This member joins two upper corners of a drone's frame, and two rotor arms in line with it bend it by up to 200 N m, upper face in compression. The corners have 35 mm square shoulders 812 mm apart and plugs 31.4 mm square and 30 mm long, with M4 threads 396 mm from mid-length in the outer face, 7.5 mm above the middle, and 384 mm from it in the underside, 7.5 mm inward. Two inner rails butt on the inner face and are held by M4 bolts through this member at ±273 and ±297 mm, and a wall panel takes M3 screws in the outer face at 0 and ±204 mm, all 7.5 mm above the middle. Leads run inside and leave underneath through bought grommets for 44 × 22 mm slots at ±338 mm. Make 80 a year.

Hollow stock serves as both beam and cable duct. I take 35 × 35 × 1.5 mm tube in 6061-T6, which matches the shoulders and leaves 32 mm inside for the plugs. It is sawn to 812 mm, drilled in a jig, milled for the grommet slots and the seams, and anodised.

The weakest section is at the grommet slots, where 22 mm of the lower wall is gone. There 200 N m / 1,250 mm³ gives about 160 MPa, against about 240 MPa yield.

Through bolts would crush a 1.5 mm wall. Their holes are therefore 7.1 mm in the outer wall, to let a sleeve in, and 4.5 mm in the inner wall, on which the sleeve stands. The panel screws get 5 mm holes for rivet nuts. Shallow seams, 1 mm wide and 0.3 mm deep, cross the top and the upper half of the inner face at 0 and ±204 mm.

CAD program (CadQuery, mm):

```python
"""Top end rail."""

import cadquery as cq

POST_X = 462                         # middles of the corner posts
SQUARE, TUBE_WALL = 35, 1.5          # posts and top rails
INNER_X = 285                        # the rails along the well
LEG = 56
SIDE_SCREW_AT, UNDER_SCREW_AT, SCREW_OFF = LEG + 10, LEG + 22, 7.5  # screws into the spigots
RAIL_BOLT_OFF = 12
PASS_X, PASS_L, PASS_W = 338, 44, 22  # cable slots under the top end rails
SEAM = (1, 0.3)                      # across a top end rail at each of its wall screws, on the side that thrust compresses
RIVET_NUT = (5, 6.5)
CRUSH_D = 7
CRUSH_PLAY = 0.1
CLEAR = 4.5
END_SCREWS_X = (-204, 0, 204)
BOTH = (-1, 1)

HALF = SQUARE / 2
RAIL_BOLTS_X = [s * (INNER_X + o * RAIL_BOLT_OFF) for s in BOTH for o in BOTH]
LENGTH = 2 * (POST_X - LEG)

NEAR = cq.Workplane("XZ", origin=(0, -HALF, 0))
FAR = cq.Workplane("XZ", origin=(0, HALF, 0))
UNDER = cq.Workplane("XY", origin=(0, 0, -HALF))
TOP = cq.Workplane("XY", origin=(0, 0, HALF))

# A length of square tube along x, about its middle.
rail = (
    cq.Workplane("XY")
    .box(LENGTH, SQUARE, SQUARE)
    .edges("|X")
    .fillet(TUBE_WALL)
    .cut(cq.Workplane("XY").box(LENGTH, SQUARE - 2 * TUBE_WALL, SQUARE - 2 * TUBE_WALL))
)

# Spigot screws, rivet nuts and the rail bolts' sleeves, which go in by the near wall and stand on the far one.
rail = (
    rail.copyWorkplane(NEAR)
    .pushPoints([(s * (POST_X - SIDE_SCREW_AT), SCREW_OFF) for s in BOTH])
    .circle(CLEAR / 2)
    .cutBlind(-TUBE_WALL)
    .copyWorkplane(NEAR)
    .pushPoints([(x, SCREW_OFF) for x in END_SCREWS_X])
    .circle(RIVET_NUT[0] / 2)
    .cutBlind(-TUBE_WALL)
    .copyWorkplane(NEAR)
    .pushPoints([(x, SCREW_OFF) for x in RAIL_BOLTS_X])
    .circle((CRUSH_D + CRUSH_PLAY) / 2)
    .cutBlind(-TUBE_WALL)
    .copyWorkplane(FAR)
    .pushPoints([(x, SCREW_OFF) for x in RAIL_BOLTS_X])
    .circle(CLEAR / 2)
    .cutBlind(TUBE_WALL)
)

# Spigot screws and cable slots from below.
rail = (
    rail.copyWorkplane(UNDER)
    .pushPoints([(s * (POST_X - UNDER_SCREW_AT), SCREW_OFF) for s in BOTH])
    .circle(CLEAR / 2)
    .cutBlind(TUBE_WALL)
    .copyWorkplane(UNDER)
    .pushPoints([(s * PASS_X, 0) for s in BOTH])
    .slot2D(PASS_L, PASS_W)
    .cutBlind(TUBE_WALL)
)

# Seams over the top and down the far side.
result = (
    rail.copyWorkplane(TOP)
    .pushPoints([(x, 0) for x in END_SCREWS_X])
    .rect(SEAM[0], SQUARE)
    .cutBlind(-SEAM[1])
    .copyWorkplane(FAR)
    .pushPoints([(x, HALF) for x in END_SCREWS_X])
    .slot2D(SQUARE, SEAM[0], 90)
    .cutBlind(SEAM[1])
)
```
